- Covers the top of the left drive wheel on a robot car styled as an old coupé, and fixes to the car's side wall.
- Datum: the wall's outer face (x 0, outward positive), deck height (z 0), y rearward; mm.
- Wheel: 65 diameter, axle at y 3, z −14.3; tyre from x 9.5 to 34.5. It turns and must never rub.
- Wall: 1.5 mm card with three curved slots, 3 wide and 19 long, between radii 63.1 and 66.1 about (y 0, z −42). Measured from the top, they run from −33.7° to −17°, −5.7° to 11° and 22.3° to 39°; minus is forward.
- The deck lies under the wall's foot and reaches x 6; ahead of y −42 it widens into a wing, which reaches x 36.
- Outward limit: x 46.
- Pupils fit and paint it; they have white glue. It is fitted before the wall goes onto the deck. It carries no load but a passing hand.
- Indoors, dry; 3,000 a year.

A light arch that is glued to card and painted can be card itself. I die-cut a 1.5 mm strip and curl it to an outer radius of 66 mm about the slots' centre, so the slots lie under the arch but for 0.1 mm. Its inner face then clears the tyre by 4 mm at the closest point.

The outline swells from 7 mm at the ends to about 30 mm just ahead of the top, for the look of an old wing. Even there, some 5 mm of the tyre stays uncovered.

Three L-hooks on the inner edge fit the slots, each with a 12 mm neck and a 6 mm toe. Their throat is 1.7 mm for the 1.5 mm wall. They go in with the fender turned rearward, while the wall is still off the deck, and a forward turn of 5.3° puts the toes behind the wall. Glue keeps them there.

The ends stop 0.7 mm above the deck. Turning back would lower the rear end by more than 4 mm, so the deck blocks it.

The part in CadQuery (millimetres):

```python
"""Left fender. Its axis is x, which lies at the brief's z = -42; x = 0 is the side wall's outer face. Its ends stand just over the deck, which bars it from turning back."""

import math
import cadquery as cq

CARD = 1.5
BODY_W = 88
CUT_R = 0.5
FENDER_R = 66
FENDER_SWEEP = 48.5
FENDER_WIDTHS = [(-FENDER_SWEEP, 7), (-40, 18), (-30, 25), (-16, 29.5), (0, 24), (24, 15), (FENDER_SWEEP, 7)]  # (angle from the top, width)
TAB_PLAY = 0.4
HOOK_W, HOOK_TOE, HOOK_DEPTH, HOOK_LEAD = 12, 6, 6, 2  # L-hooks go through their slots, and are pushed forward by the toe's length
FENDER_HOOKS = (-28, 0, 28)
SIDE_X = BODY_W / 2
FENDER_MID = FENDER_R - CARD / 2


def polar(radius, degrees):
    return radius * math.cos(math.radians(degrees)), radius * math.sin(math.radians(degrees))


def hook(at, wall):
    """Outline (along, outward) of an L-hook for a wall of that thickness, from front to rear. Its tip is tapered to find the slot, and its toe is ramped."""
    front, rear = at - HOOK_W / 2, at + HOOK_W / 2
    toe, sole = front - HOOK_TOE, -wall - HOOK_DEPTH
    corners = [(front, -wall), (toe + HOOK_LEAD, -wall), (toe, -wall - HOOK_LEAD / 2), (toe, sole + HOOK_LEAD), (toe + HOOK_LEAD, sole), (rear - HOOK_LEAD, sole), (rear, sole + HOOK_LEAD)]
    return [(front, 0), *corners, (rear, 0)]


def fender_hook(at):
    return hook(at, CARD + TAB_PLAY / 2)


def fender_edge():
    """The fender's outer edge in its flat blank, as (length from the top, width)."""
    return cq.Edge.makeSpline([cq.Vector(math.radians(angle) * FENDER_MID, width, 0) for angle, width in FENDER_WIDTHS])


def ray(along, x):
    return [cq.Vector(x, *polar(r, 90 - math.degrees(along / FENDER_MID))) for r in (FENDER_R - 2 * CARD, FENDER_R + CARD)]


edge = fender_edge().positions([k / 24 for k in range(25)])
top = cq.Plane(origin=(0, 0, FENDER_MID), xDir=(0, 1, 0), normal=(0, 0, -1))

ring = cq.Workplane("YZ").circle(FENDER_R).circle(FENDER_R - CARD).extrude(SIDE_X, both=True)

tab = (
    cq.Workplane(top)
    .polyline(fender_hook(0))
    .close()
    .extrude(2 * CARD, both=True)
    .edges("|Z and (not >X)")
    .fillet(CUT_R)
    .intersect(ring)
)

sections = [cq.Wire.makePolygon([*ray(p.x, 0), *ray(p.x, p.y)[::-1]], close=True) for p in edge]  # outline, cut square to the card
arch = cq.Workplane(obj=cq.Solid.makeLoft(sections)).intersect(ring)
for angle in FENDER_HOOKS:
    arch = arch.union(tab.rotate((0, 0, 0), (1, 0, 0), -angle))

result = arch
```
